In a small indoor robot, six leads rise from two motors that rock by a few degrees, and each must be held where its loose bow ends so that the movement never reaches the wiring above. Design the support that spans the two steel frame walls, whose inner faces are 314.7 mm apart; measured from the middle between them, the leads stand at 83 mm (7 mm thick), 34 mm and 16 mm (both 4 mm thick) to each side. Bought P-clips, 10 mm wide with M4 eyes, hold them, with the eye 11.5 mm outboard of a thick lead and 10 mm outboard of a thin one; a fitter may tug with 50 N, and 100 supports are needed a year.

Six clips in a row need only a flat strip between the walls. I cut it by laser from 2.66 mm mild steel, 314.7 x 26 mm, and weld its ends to the walls.

The clips go on pressed M4 studs, so a fitter needs one spanner and holds nothing behind. Their 4 mm holes lie on the strip's centre line at 26, 44 and 94.5 mm to each side, which is each lead's position plus its clip's offset.

The clips of the two thin leads would just touch if they shared a face, so the leads at 34 mm are clipped to the opposite face from the others.

A 50 N tug at mid-span gives 50 x 314.7 / 8 = 1,970 N mm with welded ends. Even across a hole, 22 mm of width is left, and the stress is about 76 MPa, well below the steel's 235.

The model, in CadQuery:

```python
"""Clip rail."""

import cadquery as cq

THICK = 2.66
ARM_Y = 166
GEARBOX_L = 52
MOTOR_L = 62
BRAKE_L = 29
ENCODER_L = 14
OUTLETS = {"motor": (GEARBOX_L + MOTOR_L / 2, 12), "brake": (GEARBOX_L + MOTOR_L + 18, 7), "encoder": (GEARBOX_L + MOTOR_L + BRAKE_L + ENCODER_L / 2, 8)}  # behind the gearbox face, gland
WALL_Y = 160
RAIL_X = 154
RAIL_H = 26
P_CLIP_REACH = 8
P_CLIP_Z = 178
SIDES = (1, -1)  # left, right

P_CLIPS = [(d, s, ARM_Y - OUTLETS[name][0]) for name, d in (("motor", 7), ("encoder", 4), ("brake", 4)) for s in SIDES]
CLIP_STUDS = [(s * (y + d / 2 + P_CLIP_REACH), 0) for d, s, y in P_CLIPS]

rail = (
    cq.Workplane("YZ", origin=(RAIL_X, 0, P_CLIP_Z))
    .rect(2 * (WALL_Y - THICK), RAIL_H)
    .pushPoints(CLIP_STUDS)
    .circle(4 / 2)
    .extrude(-THICK)
)

result = rail
```
